A welding robot's lower arm carries the elbow axis 700 mm above the shoulder axis (x 0, z 0), both along y. It bolts to a hub at y 156 (140 mm pilot, twelve M10 threads on 104 mm, 8 mm pin) and a reducer at y 124 (120 mm pilot, eight M8 on 88 mm, 6 mm pin); at -92 and +152 degrees it must meet two buffers at 125 mm radius, y 126 to 150, faces 22 mm beyond the radii at -24 and 220 degrees from +x toward +z, and it must stop a 40 mm sleeve, circling the elbow at 114 mm radius, y 100 to 124, after about 81 and -240 degrees from -x. Peak torques are 1,482 and 606 N m, a 13 mm harness runs inside from hub to reducer, and welding shops take 400 a year. A V-ring seal rubs on the arm's shoulder face at y 154, out to 91 mm radius. With the arm upright, a 4 mm pin must pass through it at x -98, z 0 into a hole in the gear cover, to set the shoulder's zero. The arm also needs an M6 thread for its earth lead, beside the harness clamp.

The arm moves, so it should be light, and it must hold a harness. Both point to a hollow box. I cast it in A356 round a sand core, with walls of about 9 mm between the joints. This box tapers from 158 mm wide at the shoulder axis to 98 at the elbow axis, as the moment falls. The full 1,482 N m just above the shoulder gives only about 10 MPa in bending, so stiffness and casting set the wall.

The joint plates are 20 mm thick at the hub and 14 at the reducer. Openings of 140 and 110 mm in the outer face let the screws be driven from outside. An 80 mm opening between them gives access to the harness clamp.

The buffers are met by a cast lug 44 mm wide, at 68 degrees when the arm is upright. A second lug, 34 mm wide and almost straight below the elbow axis, stops the sleeve. The pilots centre both joints, so each pin hole is 0.1 mm wide of its pin and only sets the angle.

The model, in build123d:

```python
"""Lower arm."""

import math
from functools import cache
from build123d import *

X, Y, Z = Vector(1, 0, 0), Vector(0, 1, 0), Vector(0, 0, 1)
CUT = Mode.SUBTRACT
LOWER_ARM = 700
DRAFT = 1
SEAT_CUTTER = (50, 4)  # diameter and width of the cut that gives a screw head a flat seat behind a drafted flange
PITCH = {3: 0.5, 4: 0.7, 5: 0.8, 6: 1, 8: 1.25, 10: 1.5, 12: 1.75, 16: 1.5}
CLEARANCE = {3: 3.4, 4: 4.5, 5: 5.5, 6: 6.6, 8: 9, 10: 11}
DOWEL_ROOM = 0.1  # where a pilot centres a joint, the hole for the free end of its dowel is this much wider
UNIT2_Y = 156
MAIN_SEAL = (140, 160, 10)
HUB_BOLT_CIRCLE = 104
BUFFER = (34, 24, 48)
BUFFER_RADIUS = 125
W_BUFFER = 18
SHOULDER_LUG = (68, 44)
SHOULDER_ZERO = (-98, 0)
ARM_ROWS = [(0, 78, 157, 238), (90, 78, 157, 240), (140, 77, 153, 240), (210, 74, 149, 238), (307, 68, 142, 231), (393, 63, 135, 222), (700, 48, 124, 201)]
ARM_PARTING, ARM_WALL = 160, 9
SHOULDER_RADIUS, SHOULDER_Y, SHOULDER_PLATE_Y, SHOULDER_CAP = 92, (154, 243), 176, 140
HEAD_RADIUS, HEAD_Y, HEAD_PLATE_Y, HEAD_CAP = 74, (121, 208), 138, 110
MID_CAP, MID_CAP_Z, MID_CAP_Y = 80, 345, 233
CYCLOID_Y = (66, 124)
CYCLOID_OUTPUT = 120
CYCLOID_OUTPUT_CIRCLE = 88
STOP_Y = (64, 100, 124)
ELBOW_LUG_ANGLE = 280.5
ARM_BUNDLE = 13
PLANES = {"x": Plane.YZ, "y": Plane.XZ, "z": Plane.XY}


def level(axis, at):
    """The sketch plane across an axis: (y, z) across x, (x, z) across y, (x, y) across z."""
    return PLANES[axis].offset(-at if axis == "y" else at)


def on(axis, at, spots):
    return [level(axis, at).from_local_coords(tuple(spot)[:2]) for spot in spots]


def polar(radius, angle, about=(0, 0)):
    return (about[0] + radius * math.cos(math.radians(angle)), about[1] + radius * math.sin(math.radians(angle)))


def bolt_circle(d, count, first=0, about=(0, 0)):
    return [polar(d / 2, first + k * 360 / count, about) for k in range(count)]


def outline(*points):
    """A polygon; a third number rounds that corner."""
    if sum(a[0] * b[1] - a[1] * b[0] for a, b in zip(points, points[1:] + points[:1])) < 0:
        points = points[::-1]
    with BuildSketch() as sketch:
        Polygon(*[point[:2] for point in points], align=None)
        for u, v, radius in (point for point in points if len(point) > 2):
            fillet(sketch.vertices().sort_by_distance((u, v, 0))[0], radius)
    return sketch.sketch


def panel(u0, u1, v0, v1, radius=0):
    return outline(*[(u, v, radius) if radius else (u, v) for u, v in ((u0, v0), (u1, v0), (u1, v1), (u0, v1))])


def square(width, height, radius=0, about=(0, 0)):
    return panel(about[0] - width / 2, about[0] + width / 2, about[1] - height / 2, about[1] + height / 2, radius)


def discs(radius, *spots):
    with BuildSketch() as sketch:
        with Locations(*(spots or [(0, 0)])):
            Circle(radius)
    return sketch.sketch


def hull(*circles):
    """The band round circles (u, v, radius), given counter-clockwise."""
    pairs = list(zip(circles, circles[1:] + circles[:1]))
    normals = [math.degrees(math.atan2(b[1] - a[1], b[0] - a[0]) - math.acos((a[2] - b[2]) / math.dist(a[:2], b[:2]))) for a, b in pairs]
    with BuildSketch() as sketch:
        with BuildLine():
            for k, (a, b) in enumerate(pairs):
                CenterArc(a[:2], a[2], normals[k - 1], (normals[k] - normals[k - 1]) % 360)
                Line(polar(a[2], normals[k], a), polar(b[2], normals[k], b))
        make_face()
    return sketch.sketch


def pad(shape, axis, start, end, draft=0, mode=Mode.ADD):
    """Extrudes a sketch along an axis; with draft it narrows toward the end."""
    plane = level(axis, start)
    height = (start - end) if axis == "y" else (end - start)
    for face in shape.faces():
        face = face if face.normal_at().Z > 0 else -face
        if draft:
            solid = Solid.extrude_taper(face, Z * abs(height), draft)
            add(plane.location * (solid if height > 0 else solid.mirror(Plane.XY)), mode=mode)
        else:
            extrude(plane * face, amount=height, dir=plane.z_dir, mode=mode)


def chamfered(profile):
    """A half section (radius, level); a third number chamfers that corner."""
    points = []
    for before, point, after in zip(profile[-1:] + profile[:-1], profile, profile[1:] + profile[:1]):
        if len(point) == 2:
            points.append(point)
        else:
            for other in (before, after):
                share = point[2] / math.dist(point[:2], other[:2])
                points.append((point[0] + (other[0] - point[0]) * share, point[1] + (other[1] - point[1]) * share))
    return points


def stand(at, way, across=None):
    """The place of a piece whose z points along way and whose x points across."""
    return Location(Plane(origin=at, z_dir=way, x_dir=across if across is not None else Y if abs(Vector(way).X) > 0.5 else X))


def turn(profile, at=(0, 0, 0), way=Z, mode=Mode.ADD):
    """Revolves a half section about the line through at along way."""
    revolve(stand(at, way) * (Plane.XZ * outline(*chamfered(profile))), Axis(at, way), mode=mode)


def clip_reach(d):
    return d / 2 + (8 if d > 10 else 6.5)


def turned(profile):
    with BuildPart() as piece:
        turn(profile)
    return piece.part


def drilled(spots, way, d, depth, head=None, sink=0):
    return dict(kind="drill", spots=[Vector(s) for s in spots], way=way, d=d, depth=depth, head=head, sink=sink)


def cleared(spots, way, screw, thickness, head=None, sunk=False):
    return drilled(spots, way, CLEARANCE[screw], thickness + 0.5, head, 2.24 * screw if sunk else 0)


def tapped(spots, way, screw, depth, pitch=None):
    pitch = pitch or PITCH[screw]
    return dict(drilled(spots, way, round(screw - pitch + 0.01, 1), depth + 1.5 * pitch), tap=screw, tap_depth=depth, pitch=pitch)


def reamed(spots, way, d, depth):
    drill = (d - 0.2, depth + 0.5) if d <= 13 else (d - 0.5, depth)
    return dict(drilled(spots, way, *drill), ream=d, ream_depth=depth)


def bored(spots, way, *steps):
    """steps: (diameter, depth), the widest first."""
    return dict(kind="bore", spots=[Vector(s) for s in spots], way=way, steps=steps)


def faced(spot, way, alone=False):
    """All faces in this plane, or the one at the spot alone."""
    return dict(kind="face", spots=[Vector(spot)], way=way, alone=alone)


def cut_profile(cut):
    if cut["kind"] == "seat":
        return [(0, 0), (SEAT_CUTTER[0] / 2, 0), (SEAT_CUTTER[0] / 2, SEAT_CUTTER[1]), (0, SEAT_CUTTER[1])]
    if cut["kind"] == "bore":
        steps, mouth, point = list(cut["steps"]), 0.5, 0
    else:
        steps, point = [(cut["d"], cut["depth"])], 0.3 * cut["d"]
        for word in ("tap", "ream"):
            if word in cut:
                steps.insert(0, (cut[word], cut[word + "_depth"]))
        if cut["head"]:
            steps.insert(0, cut["head"])
        mouth = (cut["sink"] - steps[0][0]) / 2 if cut["sink"] else 0
    r = steps[0][0] / 2
    profile, top = [(0, 0), (r + mouth, 0)] if mouth else [(0, 0)], mouth
    for d, depth in steps:
        profile, top = profile + [(d / 2, -top), (d / 2, -depth)], depth
    return profile + [(0, -top - point)]


def machine(cuts):
    """Takes bores and holes out of the piece that is being built."""
    for cut in cuts:
        if cut["kind"] != "face":
            tool = turned(cut_profile(cut))
            add([stand(spot, cut["way"]) * tool for spot in cut["spots"]], mode=CUT)


HUB_BOLTS = bolt_circle(HUB_BOLT_CIRCLE, 12, 15)
HUB_DOWEL = [polar(HUB_BOLT_CIRCLE / 2, 0)]


def across(side):
    """A section that is mirrored about y = 0."""
    return outline(*side, *[(-y, z) for y, z in side[::-1]])


HEAD = (0, LOWER_ARM)
ELBOW_BOLTS, ELBOW_DOWEL = bolt_circle(CYCLOID_OUTPUT_CIRCLE, 8, 22.5), [polar(CYCLOID_OUTPUT_CIRCLE / 2, 0)]
ARM_CLIP_Y = 172
ARM_EARTH = Vector(-22, ARM_CLIP_Y, MID_CAP_Z)
HEAD_WALL = 17  # the risers on the rim feed the head's plate through it
SHOULDER_LUG_Y = UNIT2_Y - W_BUFFER - BUFFER[1] / 2 + 2
LOWER_ARM_CUTS = [
    faced((0, SHOULDER_Y[0], 0), -Y), bored([(0, SHOULDER_Y[0], 0)], -Y, (MAIN_SEAL[0], UNIT2_Y - SHOULDER_Y[0])),
    faced((0, HEAD_Y[0], 0), -Y), bored(on("y", HEAD_Y[0], [HEAD]), -Y, (CYCLOID_OUTPUT, CYCLOID_Y[1] - HEAD_Y[0])),
    faced((0, SHOULDER_Y[1], 0), Y), bored([(0, SHOULDER_Y[1], 0)], Y, (SHOULDER_CAP, 10), (SHOULDER_CAP - 4, SHOULDER_Y[1] - SHOULDER_PLATE_Y)),
    faced((0, HEAD_Y[1], 0), Y), bored(on("y", HEAD_Y[1], [HEAD]), Y, (HEAD_CAP, 8), (HEAD_CAP - 4, HEAD_Y[1] - HEAD_PLATE_Y)),
    faced((0, MID_CAP_Y, 0), Y), bored([(0, MID_CAP_Y, MID_CAP_Z)], Y, (MID_CAP, 8), (MID_CAP - 4, 22)),
    cleared(on("y", UNIT2_Y, HUB_BOLTS), -Y, 10, SHOULDER_PLATE_Y - UNIT2_Y), reamed(on("y", UNIT2_Y, HUB_DOWEL), -Y, 8 + DOWEL_ROOM, 11),
    cleared([p + Z * LOWER_ARM for p in on("y", CYCLOID_Y[1], ELBOW_BOLTS)], -Y, 8, HEAD_PLATE_Y - CYCLOID_Y[1]),
    reamed([p + Z * LOWER_ARM for p in on("y", CYCLOID_Y[1], ELBOW_DOWEL)], -Y, 6 + DOWEL_ROOM, 9),
    reamed(on("y", SHOULDER_Y[0], [SHOULDER_ZERO]), -Y, 4, 7), tapped([(clip_reach(ARM_BUNDLE), ARM_CLIP_Y, MID_CAP_Z), ARM_EARTH], Y, 6, 13.5)]


def shoulder_lug():
    return Rot(0, 0, SHOULDER_LUG[0]) * square(BUFFER[0], SHOULDER_LUG[1], 3, (BUFFER_RADIUS, 0))


def arm_section(z, half, inner, outer, wall=0):
    slope = math.tan(math.radians(1.2 * DRAFT))
    if wall:
        return level("z", z) * panel(wall - half, half - wall, inner + wall, outer - wall, 6)
    return level("z", z) * across([(half + 1 - slope * abs(y - ARM_PARTING), y) for y in (inner, ARM_PARTING, outer)])


@cache
def lower_arm_skin():
    with BuildPart() as arm:
        loft([arm_section(*row) for row in ARM_ROWS], ruled=True)
        turn([(0, SHOULDER_Y[0]), (SHOULDER_RADIUS - 0.3, SHOULDER_Y[0]), (SHOULDER_RADIUS, ARM_PARTING), (SHOULDER_RADIUS - 5, SHOULDER_Y[1]), (0, SHOULDER_Y[1])], way=Y)
        turn([(0, HEAD_Y[0]), (HEAD_RADIUS - 1, HEAD_Y[0]), (HEAD_RADIUS, ARM_PARTING), (HEAD_RADIUS - 1, HEAD_Y[1], 2), (0, HEAD_Y[1])], Z * LOWER_ARM, Y)
        pad(discs(MID_CAP / 2 + 9, (0, MID_CAP_Z)), "y", MID_CAP_Y - 16, MID_CAP_Y, 8)
        pad(shoulder_lug(), "y", ARM_PARTING, SHOULDER_LUG_Y, 1.2)  # stop lug of axis 2
        pad(hull((*SHOULDER_ZERO, 7), (-80, 0, 12)), "y", ARM_PARTING, SHOULDER_Y[0], 2)  # ear for the zero pin of axis 2
        for lug in (panel(96, 132, -17, 17, 4), panel(128, 137, -4, 4, 2)):  # stop lug of axis 3, and the rib on it that marks the zero
            pad(Pos(*HEAD) * Rot(0, 0, ELBOW_LUG_ANGLE) * lug, "y", 134, STOP_Y[1] + 3, 2)
    return arm.part


@cache
def lower_arm_casting():
    with BuildPart() as arm:
        add(lower_arm_skin())
        with BuildPart(mode=CUT):
            loft([arm_section(*row, ARM_WALL) for row in ARM_ROWS], ruled=True)
            pad(discs(SHOULDER_CAP / 2 + 6), "y", SHOULDER_Y[0], SHOULDER_Y[1] - 13)
            pad(discs(HEAD_RADIUS - HEAD_WALL, HEAD), "y", HEAD_Y[0], HEAD_Y[1] - 11)
            pad(discs(SHOULDER_RADIUS - 8), "y", 100, SHOULDER_PLATE_Y + 2, mode=CUT)
            pad(hull((10, 60, 24), (*polar(BUFFER_RADIUS, SHOULDER_LUG[0]), 34)), "y", 100, SHOULDER_PLATE_Y - 6, mode=CUT)  # backs the stop lug
            pad(discs(HEAD_RADIUS - 4, HEAD), "y", 100, HEAD_PLATE_Y + 2, mode=CUT)
            pad(panel(-32, 28, MID_CAP_Z - 11, MID_CAP_Z + 11, 8), "y", 100, ARM_CLIP_Y, mode=CUT)
            turn([(0, SHOULDER_Y[0]), (34, SHOULDER_Y[0]), (40, SHOULDER_PLATE_Y + 3), (0, SHOULDER_PLATE_Y + 3)], way=Y)
            turn([(0, HEAD_Y[0]), (22, HEAD_Y[0]), (34, HEAD_PLATE_Y + 3), (0, HEAD_PLATE_Y + 3)], Z * LOWER_ARM, Y)
    return arm.part


with BuildPart() as arm:
    add(lower_arm_casting())
    machine(LOWER_ARM_CUTS)

result = arm.part
```
